- Ties a ball nut to the carriage above it and passes on 2,960 N along the screw, in both directions, and 4.3 kN when the motor stalls with the carriage against its stop.
- Nut: threaded nose 15/16-16 UN, 12.5 mm long, on the screw's axis. It must not unscrew.
- Carriage: flat seat 20.52 mm above the axis, 32.3 mm wide. Two M5 x 12 screws come down at ±11.2 mm, 6.35 mm from the carriage's end, and reach 7.9 mm below the seat. They are tightened to 9.5 N m.
- A loose key, 5 x 5 x 10 mm, lies across the seat between the screws, half of it in the carriage.
- The base's trough: walls 20.4 mm to each side, floor 21.5 mm below the axis.
- At the end of travel this part strikes the end plate with 4.3 kN.
- 300 needed a year.

The thrust acts 20.5 mm below the seat, so a stall tips the bracket with 4300 x 0.0205 = 88 N m. The screws clamp 19 kN at the middle of a 12.7 mm deep foot and resist 19 x 6.35 = 121 N m, 1.4 times as much. Bending at the foot is 88,000 / (31.9 x 12.7² / 6) = 103 MPa, a little more with the holes.

Strength would allow a lighter metal, but the threads work hard and beside the nose there are only 4 mm of wall. I mill it from free-cutting steel.

Its 12.7 mm thickness covers the nose, which ends 0.2 mm inside, so the bracket takes the blow at the stop and the nut doesn't. The lower edge clears the trough's floor by 3 mm. An M4 set screw from below locks the nut.

The nut's face, the thread and the foot are cut in one set-up, to keep the nut square to the carriage.

The model, in build123d:

```python
"""Nut bracket. Z is the screw's axis, and the carriage above it is toward -Y. The nut's shoulder bears on the face at z = 0."""

import math
from build123d import *

FRONT = (0, -1, 0)
BACK = (0, 1, 0)
RIGHT = (1, 0, 0)
DOWN = (0, 0, -1)
SIDES = (1, -1)
EDGE, MOUTH = 0.5, 0.3  # chamfers: on plates and seats, and at the mouths of holes
PITCH = {2: 0.4, 2.5: 0.45, 3: 0.5, 4: 0.7, 5: 0.8, 6: 1.0, 8: 1.25}
DRILL_POINT = 0.5 / math.tan(math.radians(59))  # height of a drill's point, in diameters
AXIS_H = 30.18
SEAT_H = 35.7
SEAT_Y = AXIS_H - SEAT_H
GUIDE_H = 13.0
CARRIAGE_UNDER = SEAT_Y - GUIDE_H
NOTCH_DEPTH = 2.0
NOTCH_Y = CARRIAGE_UNDER - NOTCH_DEPTH
NOSE_D = 23.81
BRACKET_W, BRACKET_T, BRACKET_Y, BRACKET_SCREW_SPAN, BRACKET_TAP = 31.9, 12.7, 18.5, 22.4, 9.0
THRUST_KEY_W = 5.0
THRUST_KEY_L = 10.0
BELOW = (Align.CENTER, Align.CENTER, Align.MAX)


def facing(way, point):
    return Plane(point, z_dir=way).location


def on(way, points):
    """Places on a face that looks along way."""
    return Locations(*[facing(way, p) for p in points])


def sunk(d, depth):
    Cylinder(d / 2, depth, align=BELOW, mode=Mode.SUBTRACT)


def lead_in(d, size=EDGE):
    Cone(d / 2, d / 2 + size, size, align=BELOW, mode=Mode.SUBTRACT)


def drilled(d, depth):
    sunk(d, depth)
    with Locations((0, 0, -depth)):
        Cone(0, d / 2, d * DRILL_POINT, align=BELOW, mode=Mode.SUBTRACT)


def tap_drill(d, depth):
    """Diameter and depth of the hole under a blind thread."""
    return round(d - PITCH[d], 2), depth + 2 * PITCH[d]


def tapped(d, depth):
    sunk(d, depth)
    drilled(*tap_drill(d, depth))


def slotted(way, centre, along, length, width, depth):
    """A slot with round ends and a lead-in, in a face that looks along way."""
    face = Plane(centre, x_dir=along, z_dir=way)
    with BuildSketch(face) as slot:
        SlotOverall(length, width)
    with BuildSketch(face) as mouth:
        SlotOverall(length + 2 * MOUTH, width + 2 * MOUTH)
    extrude(mouth.sketch, -MOUTH, taper=45, mode=Mode.SUBTRACT)
    extrude(slot.sketch, -depth, mode=Mode.SUBTRACT)


def outline(corners, plane=Plane.XY):
    """A sketch from corners (u, v), or (u, v, radius) where they are rounded."""
    area = sum(a[0] * b[1] - a[1] * b[0] for a, b in zip(corners, corners[1:] + corners[:1]))
    with BuildSketch(plane) as sketch:
        Polygon(*[c[:2] for c in corners[::1 if area > 0 else -1]], align=None)
        for u, v, radius in (c for c in corners if len(c) == 3):
            fillet(sketch.vertices().sort_by_distance((u, v, 0))[0], radius)
    return sketch.sketch


def chamfered(u0, u1, v0, v1, c=EDGE):
    return [(u0 + c, v0), (u1 - c, v0), (u1, v0 + c), (u1, v1 - c), (u1 - c, v1), (u0 + c, v1), (u0, v1 - c), (u0, v0 + c)]


BRACKET_OUTLINE = chamfered(-BRACKET_W / 2, BRACKET_W / 2, NOTCH_Y, BRACKET_Y)
BRACKET_HOLES = [(s * BRACKET_SCREW_SPAN / 2, NOTCH_Y, BRACKET_T / 2) for s in SIDES]
BRACKET_KEYSEAT, BRACKET_LOCK = (0, NOTCH_Y, BRACKET_T / 2), (0, BRACKET_Y, BRACKET_T / 2)
BRACKET_KEYSEAT_DEPTH = THRUST_KEY_W / 2

with BuildPart() as bracket:
    extrude(outline(BRACKET_OUTLINE), BRACKET_T)
    with on(DOWN, [(0, 0, 0)]):
        sunk(NOSE_D, BRACKET_T)
        lead_in(NOSE_D, MOUTH)
    with on(FRONT, BRACKET_HOLES):
        tapped(5, BRACKET_TAP)
    slotted(FRONT, BRACKET_KEYSEAT, RIGHT, THRUST_KEY_L, THRUST_KEY_W, BRACKET_KEYSEAT_DEPTH)
    with on(BACK, [BRACKET_LOCK]):  # M4 set screw that locks the nut
        sunk(4, BRACKET_Y)

result = bracket.part
```
